The robot's battery goes in and out from below, and this part both carries it and closes the floor. Take the middle of the opening as datum, with x along the robot and y across.

The floor is 1.5 mm thick and has an opening of 168 (x) by 308 (y), with 2 mm corner radii. Inside, a flat ledge lies on the floor across each end and covers the opening from y 124 outward. The ledges hold four M4 nuts on 120 x 282.

The pack measures 160 x 240 x 85 mm and weighs 3.6 kg. It stands in the middle, level with the floor's upper face, and must not slide along x. A steel strap over the pack, bolted to the ledges, presses it onto the tray through a foam pad of 36 x 220 mm, squeezed from 6 mm to 4. Nothing but screw heads may hang below the floor, which is 63 mm above the ground and gets wet and gritty. We need 100 a year.

Flush below and level above means the tray must be as thick as the floor, so it is 1.5 mm S235, laser-cut and powder-coated. It measures 167 x 307 mm over all, 0.5 mm short of the opening on each side.

Two lips fold up along the long sides and stand 16 mm above the floor's upper face. They are 164 mm apart inside, so the 160 mm pack has 2 mm each side. The strap's pad holds it by friction, and the lips stop it if a knock overcomes that. They also stiffen the sheet under the 35 N of the pack and the push of the pad. A firm foam at 50 kPa would push with 36 x 220 x 0.05 = 396 N, which makes 431 N in all, or 216 N at each end. Where the lips end, 19 mm from the screws, that bends the flat sheet, 159 mm wide there, with 4.1 N m: 69 MPa, against the 235 MPa at which S235 yields. They end at y 122, 2 mm short of the ledges.

Beyond the lips the tray steps in by 4 mm each side. A lip's bend takes up 3 mm, so the step leaves it free of the flat ends. It also keeps the tray's square corners out of the opening's rounded ones.

The ends lie against the ledges from below. Four 5.5 mm holes for M4 allow for welding errors in the ledges.

The part in CadQuery (millimetres):

```python
"""Battery tray. The hatch, flush in the floor, with a lip at both long sides of the pack."""

import cadquery as cq

SKIN = 1.5
FLOATING = {4: 5.5, 5: 7, 6: 8}  # clearance holes that meet a weldment
HATCH = (168, 308)
HATCH_PLAY = 0.5
HATCH_HOLES = (120, 282)
LEDGE_IN = 124
TRAY_LIP = 16

half_x, half_y, lip_y = HATCH[0] / 2 - HATCH_PLAY, HATCH[1] / 2 - HATCH_PLAY, LEDGE_IN - 2

# the channel between the lips, with bends of inner radius SKIN
inside = (
    cq.Workplane("XY")
    .box(2 * (half_x - SKIN), 2 * lip_y, TRAY_LIP, centered=(True, True, False))
    .edges("|Y and <Z")
    .fillet(SKIN)
)
channel = (
    cq.Workplane("XY", origin=(0, 0, -SKIN))
    .box(2 * half_x, 2 * lip_y, TRAY_LIP + SKIN, centered=(True, True, False))
    .edges("|Y and <Z")
    .fillet(2 * SKIN)
    .cut(inside)
)

# the floor runs on past the lips at both ends
floor = cq.Workplane("XY", origin=(0, 0, -SKIN)).box(
    2 * (half_x - 4), 2 * half_y, SKIN, centered=(True, True, False)
)

tray = (
    channel.union(floor)
    .faces("<Z")
    .workplane(origin=(0, 0, 0))
    .rarray(*HATCH_HOLES, 2, 2)
    .hole(FLOATING[4])
)

result = tray
```
